- Clamps the outer rings of a bearing pair in a housing, on a ball screw that turns through it.
- Datum: housing wall z = 0, screw axis; z away from the wall.
- The bearing is 28 outside and stands 1.04 out of the wall. The rings must be nipped by 0.04. Its inner ring, 17 outside, must stay free.
- Four M4 screws come through the wall from behind at x = ±20.5, y = ±6.5; their tips reach z = 6. No driver can reach them from the front.
- A spacer 16.5 across turns in the middle. A lock nut 22 across turns from z = 4.5 outward.
- Room: a round trough of 38 on the axis; outside it a floor lies 13.5 below the axis.
- Thrust: 2.26 kN away from the wall.
- 3,000 a year.

With the screws coming from behind, the cover itself has to be the nut. It is milled from 6061-T6 bar and anodised black.

The plate is 4 thick, which leaves 0.5 to the turning lock nut. Four millimetres is short for M4 threads in aluminium, so each hole gets a boss 7 across and 3 high. The screws then have 6 mm of thread. The bosses stand 18 from the axis, well outside the lock nut. Each screw carries 2,260 / 4 = 565 N.

The recess is 28.1 across and exactly 1 deep. It centres the cover on the bearing, and its floor meets the ring 0.04 before the wings meet the wall. The 20 bore clears the inner ring and leaves 1.75 around the spacer.

The hub is 32, for nearly 2 mm of rim around the recess. The wings are 22 high and 50 wide, so they clear the floor below.

The part in FreeCAD (millimetres):

```python
"""Bearing cover. Its recess goes over the second bearing, and nips both outer rings as the screws draw its wings down on the wall."""

import FreeCAD as App
import Part
from FreeCAD import Vector

EDGE = 0.4  # edge break
SIDES = (-1, 1)
FIXED_BEARING = (12, 28, 8)  # 7001, a matched pair back to back: bore, outside, width
SEAT_D = FIXED_BEARING[1]
COVER_HUB_D, COVER_W, COVER_H, COVER_T, COVER_R, COVER_BLEND, COVER_BORE = 32, 50, 22, 4, 4.5, 6, 20
COVER_RECESS, COVER_PLAY = 1, 0.1  # the second bearing stands out of its seat and centres the cover
COVER_SCREWS = [(s * 20.5, t * 6.5) for s in SIDES for t in SIDES]
BOSS_D, BOSS_H = 7, 3
DOWN = Vector(0, 0, -1)
UP = Vector(0, 0, 1)


def hole(diameter, depth, point, way):
    """A bore that goes from point along way."""
    return Part.makeCylinder(diameter / 2, depth, point, way)


def seat(diameter, depth, lead_in, point, way):
    """A bore with a chamfered mouth."""
    mouth = Part.makeCone(diameter / 2 + lead_in, diameter / 2, lead_in, point, way)
    return hole(diameter, depth, point, way).fuse(mouth)


def tapped_hole(size, depth, point, way):
    return seat(size, depth, EDGE / 2, point, way)


def upright_edges(shape):
    """The edges that run through the thickness of the plate."""
    return [e for e in shape.Edges if abs(e.CenterOfMass.z - COVER_T / 2) < 0.01]


def cover_plate():
    wings = Part.makeBox(COVER_W, COVER_H, COVER_T, Vector(-COVER_W / 2, -COVER_H / 2, 0))
    wings = wings.makeFillet(COVER_R, upright_edges(wings))
    plate = wings.fuse(Part.makeCylinder(COVER_HUB_D / 2, COVER_T)).removeSplitter()
    corners = [e for e in upright_edges(plate) if abs(e.CenterOfMass.x) < COVER_HUB_D / 2 - 1]
    return plate.makeFillet(COVER_BLEND, corners)


bosses = [Part.makeCylinder(BOSS_D / 2, BOSS_H, Vector(x, y, COVER_T)) for x, y in COVER_SCREWS]
cover = cover_plate().fuse(bosses).removeSplitter()
rims = [e for e in cover.Edges if e.CenterOfMass.z > COVER_T + BOSS_H - 0.01]
cover = cover.makeChamfer(EDGE, rims)

cover = cover.cut(seat(SEAT_D + COVER_PLAY, COVER_RECESS, EDGE, Vector(0, 0, 0), UP))
cover = cover.cut(hole(COVER_BORE, COVER_T, Vector(0, 0, 0), UP))
for x, y in COVER_SCREWS:
    cover = cover.cut(tapped_hole(4, COVER_T + BOSS_H, Vector(x, y, COVER_T + BOSS_H), DOWN))

result = cover.removeSplitter()
Part.show(result)
```
